One bolt is to serve three joints on a model steam engine's cylinders, 45 times an engine and 1,350 times a year. Under its head lie either 3.4 mm of top cover and gasket, 4.4 mm of bottom cover and gasket, or a 3 mm gland flange, all with 2.2 mm holes; beyond are M2 threads in bronze, 6, 5 and 6 mm deep. On the top covers a round crown rises 3.5 mm beside the bolts, its wall 3 mm from their axes at the closest. At the 8 bar proof test the worst bolt carries 90 N, and all of them get hot, wet and oily.

The length has to suit the shallowest and the thickest joint at once. At 8 mm under the head, 3.6 mm reaches into the bottom thread, 1.8 diameters, and the tip stays at least 1 mm short of the end of every thread.

At the root, 1.44 mm across, 90 N gives 55 MPa before tightening, which 303 stainless carries easily, and it doesn't rust.

The crown leaves no room for an open spanner, so a thin box spanner must do the work. A 4 mm hexagon keeps its corners 0.7 mm off the crown, and I make the head 3 mm tall to give that spanner more flat to hold; it still ends below the crown's top. Stock bolts have heads about half as tall, so these are turned from 4 mm hexagon bar, with 1 mm left plain under the head.

The model, in CadQuery:

```python
"""Top bolt."""

from math import radians, tan
import cadquery as cq

# An outside thread on the Z axis, from its root to its tip.
d, pitch, root, tip = 2, 0.4, -1, -8
af, head = 4, 3


def hex_bar(af, z0, z1):
    """A hexagon with its corners on X, chamfered at both ends."""
    flat, corner = af / 2 - 0.05, af * 0.6
    drop = (corner - flat) * tan(radians(30))
    prism = cq.Workplane("XY", origin=(0, 0, z0)).polygon(6, 2 * af / 3 ** 0.5).extrude(z1 - z0)
    envelope = (
        cq.Workplane("XZ")
        .polyline([(0, z0), (flat, z0), (corner, z0 + drop), (corner, z1 - drop), (flat, z1), (0, z1)])
        .close()
        .revolve(360, (0, 0), (0, 1))
    )
    return prism.intersect(envelope)


r, minor = d / 2, d / 2 - 0.7 * pitch

# The plain shank and the thread stay separate faces, meeting at the root
pin = (
    cq.Workplane("XZ")
    .polyline([(0, 0), (r, 0), (r, root), (r, tip + (r - minor)), (minor, tip), (0, tip)])
    .close()
    .revolve(360, (0, 0), (0, 1), clean=False)
)

result = hex_bar(af, 0, head).union(pin, clean=False)
```
